The foot of a welding robot arm, 500 a year. Heights are from the mounting surface, angles about the arm's axis.

- Below: four M8 threads on a 132 mm circle at 0, 90, 180 and 270°; two 6 mm pins on it at 135 and 315°, standing 7.5 mm high.
- Above: the first joint's 100 mm spigot, its end at 75.5 mm. It has twenty radial M4 threads at 82 mm, the first at 9°, and a 4 mm radial pin at 0°, 84.5 mm high, reaching 56 mm from the axis. A 2.1 mm chamfer round its end presses an O-ring of 1.5 mm cord against the floor and wall of the base's socket. The turning housing starts at 89 mm.
- A rubber band, 113 mm inside and 116 mm outside, covers the M4 screws from 77 to 88.5 mm.
- Supply: an M20 panel socket at 45°, 30 mm high; its wires rise through the middle. Its earth wire needs an M4 screw inside.
- Loads: 200 Nm torque and 200 Nm tilt.
- IP65.

Nearly every surface is round, so the base is turned from 6061-T6 and then milled. At 500 a year a casting die would save little, and the bar material gives sound threads.

The foot is 149 mm wide and flares in to 116 mm. Four pockets give the M8 heads a seat 18 mm up and leave 4.25 mm of wall to the 108 mm bore. Even if one screw took the whole tilt across the bolt circle, it would see 200/0.132 = 1.5 kN.

One pin sits in a 6 mm hole and the other in a radial slot, so small spacing errors don't jam them. At the top, a 100 mm socket with a notch slides over spigot and pin. Twenty flats seat the clamping screws, with 4 mm of wall under them.

The supply socket has a flat seat and about 9 mm of thread. The M4 earth thread goes up into a ledge inside. A groove 1.55 mm deep under the foot squeezes a 2 mm O-ring by 22 %.

The model, in CadQuery:

```python
"""Base. Flared foot with four bolt pockets."""

import cadquery as cq

SHOULDER_HEIGHT = 152  # foot to J2
GAP = 0.5  # running gap between two links
SLOT_PLAY, SLOT_TRAVEL = 0.02, 2  # the second dowel stands in a radial slot, and only sets the angle
PITCH = {2: 0.4, 2.5: 0.45, 3: 0.5, 4: 0.7, 5: 0.8, 6: 1, 8: 1.25, 16: 1.5, 20: 1.5}
CLEAR = {2: 2.4, 2.5: 2.9, 3: 3.4, 4: 4.5, 5: 5.5, 6: 6.6, 8: 9}
NOTCH_PLAY, SOCKET_LEAD = 0.04, 0.5  # of a coupling's pin in its notch, and the lead-in of its socket

# the large joint module
dia, mouth, band, band_wall = 116, 63, 12, 1.5
spigot, socket, link_bore = 100, 13.5, 90
collar_screw, collar_sink, collar_count, collar_pin = 4, 2.5, 20, 4
sleeve = dia - 2 * band_wall
collar_z = -(socket + GAP) / 2  # the coupling's screws lie 1.6 d from the ends of both spigot and sleeve
notch, collar_flat = 1.5 * collar_pin + 0.5, 2 * collar_screw

FOOT_DIA, FOOT_HEIGHT, FLARE_TOP, BASE_BORE = 149, 13, 62, 108
BASE_PCD, BASE_BOLT, BASE_POCKET, POCKET_FLOOR = 132, 8, 15.5, 18
BASE_DOWEL, BASE_DOWEL_ANGLES, BASE_DOWEL_DEPTH = 6, (135, 315), 8
FOOT_RING, FOOT_GROOVE = (112, 2), (2.5, 1.55)  # O-ring under the foot: bore and cord; its groove: width and depth
INLET, INLET_Z, INLET_ANGLE, INLET_FACE, INLET_SPOT = 20, 30, 45, 63, 26  # arm connector
LEDGE_Z, EARTH_PCD, EARTH_SCREW, EARTH_THREAD = 56, 98, 4, 9  # the earth screw, under a ledge inside the base
BASE_TOP = SHOULDER_HEIGHT - mouth - band
BASE_SOCKET = BASE_TOP + band
SLEEVE_END = BASE_SOCKET - GAP

# flared foot, with the sleeve that takes a flange's or collar's spigot down to its floor; the band hides it
foot = (
    cq.Workplane("XZ")
    .polyline([
        (BASE_BORE / 2, 0.5),
        (BASE_BORE / 2 + 0.5, 0),
        (FOOT_DIA / 2 - 0.5, 0),
        (FOOT_DIA / 2, 0.5),
        (FOOT_DIA / 2, FOOT_HEIGHT),
        (dia / 2, FLARE_TOP),
        (dia / 2, BASE_TOP - 0.4),
        (dia / 2 - 0.4, BASE_TOP),
        (sleeve / 2, BASE_TOP),
        (sleeve / 2, SLEEVE_END),
        (spigot / 2 + SOCKET_LEAD, SLEEVE_END),
        (spigot / 2, SLEEVE_END - SOCKET_LEAD),
        (spigot / 2, BASE_SOCKET - socket),
        (link_bore / 2, BASE_SOCKET - socket),
        (link_bore / 2, LEDGE_Z + 0.3),
        (link_bore / 2 + 0.3, LEDGE_Z),
        (BASE_BORE / 2, LEDGE_Z),
    ])
    .close()
    .revolve(360, (0, 0), (0, 1))
)

# notch for the coupling's pin
foot = foot.cut(
    cq.Workplane("XY", origin=(0, 0, SLEEVE_END - notch))
    .box(dia / 2, collar_pin + NOTCH_PLAY, notch, centered=(False, True, False))
)

# The collar's screws stand in clearance holes and clamp the sleeve onto the spigot, H7/h6. At the widest play 51 kN are left of their 76;
# with a friction of 0.2 that holds 510 N m of torque and 380 of tilt, without play.
flat_x = sleeve / 2 - collar_sink
screw_hole = (
    cq.Workplane("YZ", origin=(flat_x, 0, BASE_SOCKET + collar_z))
    .circle(CLEAR[collar_screw] / 2)
    .extrude(-(sleeve - spigot) / 2)
)
screw_seat = (  # under the screws' heads
    cq.Workplane("XY", origin=(flat_x, 0, BASE_TOP))
    .box(2 * collar_screw, collar_flat + collar_screw, band - GAP, centered=(False, True, False))
    .edges("|Z")
    .fillet(collar_screw / 2)
    .union(screw_hole)
)
for k in range(collar_count):
    foot = foot.cut(screw_seat.rotate((0, 0, 0), (0, 0, 1), (k + 0.5) * 360 / collar_count))

# bolt pockets and bolt holes
foot = foot.cut(
    cq.Workplane("XY", origin=(0, 0, POCKET_FLOOR))
    .polarArray(BASE_PCD / 2 + 10, 0, 360, 4)
    .slot2D(20 + BASE_POCKET, BASE_POCKET)
    .extrude(FLARE_TOP - POCKET_FLOOR)
)
foot = foot.cut(
    cq.Workplane("XY")
    .polarArray(BASE_PCD / 2, 0, 360, 4)
    .circle(CLEAR[BASE_BOLT] / 2)
    .extrude(POCKET_FLOOR)
)

# O-ring groove
foot = foot.cut(
    cq.Workplane("XY")
    .circle((sum(FOOT_RING) + FOOT_GROOVE[0]) / 2)
    .circle((sum(FOOT_RING) - FOOT_GROOVE[0]) / 2)
    .extrude(FOOT_GROOVE[1])
)

# dowel hole and dowel slot
foot = foot.cut(
    cq.Workplane("XY")
    .polarArray(BASE_PCD / 2, BASE_DOWEL_ANGLES[0], 360, 1)
    .circle(BASE_DOWEL / 2)
    .extrude(BASE_DOWEL_DEPTH)
)
foot = foot.cut(
    cq.Workplane("XY")
    .polarArray(BASE_PCD / 2, BASE_DOWEL_ANGLES[1], 360, 1)
    .slot2D(SLOT_TRAVEL + BASE_DOWEL + SLOT_PLAY, BASE_DOWEL + SLOT_PLAY)
    .extrude(BASE_DOWEL_DEPTH)
)

# arm connector: spot face and hole
inlet_plane = cq.Workplane("YZ", origin=(INLET_FACE, 0, INLET_Z))
inlet_spot = inlet_plane.circle(INLET_SPOT / 2).extrude(15)
inlet_hole = cq.Workplane("YZ", origin=(INLET_FACE, 0, INLET_Z)).circle(INLET / 2).extrude(-12)
foot = foot.cut(inlet_spot.rotate((0, 0, 0), (0, 0, 1), INLET_ANGLE))
foot = foot.cut(inlet_hole.rotate((0, 0, 0), (0, 0, 1), INLET_ANGLE))

# earth screw: blind thread, with the tap drill three pitches deeper
for drill_dia, depth in (
    (EARTH_SCREW, EARTH_THREAD),
    (EARTH_SCREW - PITCH[EARTH_SCREW], EARTH_THREAD + 3 * PITCH[EARTH_SCREW]),
):
    foot = foot.cut(
        cq.Workplane("XY", origin=(0, 0, LEDGE_Z))
        .polarArray(EARTH_PCD / 2, INLET_ANGLE + 90, 360, 1)
        .circle(drill_dia / 2)
        .extrude(depth)
    )

result = foot
```
